Rain and dust must stay out of a high-voltage cable chamber when its door is shut. Please design the seal inside the door.

Measure from the door's centre. The door is a sheet pan, 924 × 1994 mm inside. A steel upstand runs round the opening; its edge is 3 mm thick and follows a rectangle 877 × 1947 mm on its middle line. With the door shut, that edge stops 4 mm short of the pan's inner face. The seal fills this gap and is fixed to the pan. A lock pad on the pan reaches 402 mm from the vertical centreline, so the seal has to lie between there and the pan's side.

The door hangs on lift-off hinges and may sit a few millimetres off centre. Outdoors. Two doors a unit, 300 seals a year.

A 3 mm edge pressing into soft material needs little closing force, so I use closed-cell foam, which also takes up no water. It is 6 mm thick and is squeezed to 4 mm, a third.

The strip is 10 mm wide and centred on the upstand, which leaves 3.5 mm each side for a door that hangs off centre. That makes the frame 887 × 1957 mm outside and 867 × 1937 mm inside. Its inner edge runs 433.5 mm from the centreline, 31.5 mm clear of the lock pad.

I cut it as one closed frame, so there is no joint at a corner for water to find. At 300 a year a rule die nearly 2 m long would not pay; it is cut from sheet with a knife and glued into the pan.

CAD program (OpenSCAD, mm):

```openscad
// Chamber seal.

$fn = 96;

FOAM_FREE = 6;
FOAM_W = 10;
SHEET = 3;
CHAMBER_DOOR = [930, 2000, 28];
DOOR_LAP = 28;
eps = 0.01;

function opening(size, lap) = [for (i = [0, 1]) size[i] - 2 * lap];

// A rectangle with rounded corners, extruded from z0 to z1.
module slab(size, z0, z1, radius) {
    translate([0, 0, z0])
        linear_extrude(z1 - z0)
            offset(r = radius)
                square([size[0] - 2 * radius, size[1] - 2 * radius], center = true);
}

// A flat piece on z = 0, with a window through it.
module plate(size, thick, radius, window) {
    difference() {
        slab(size, 0, thick, radius);
        slab(window, -eps, thick + eps, 4);
    }
}

middle = [for (s = opening(CHAMBER_DOOR, DOOR_LAP)) s + SHEET];

plate([for (s = middle) s + FOAM_W], FOAM_FREE, radius = FOAM_W,
      window = [for (s = middle) s - FOAM_W]);
```
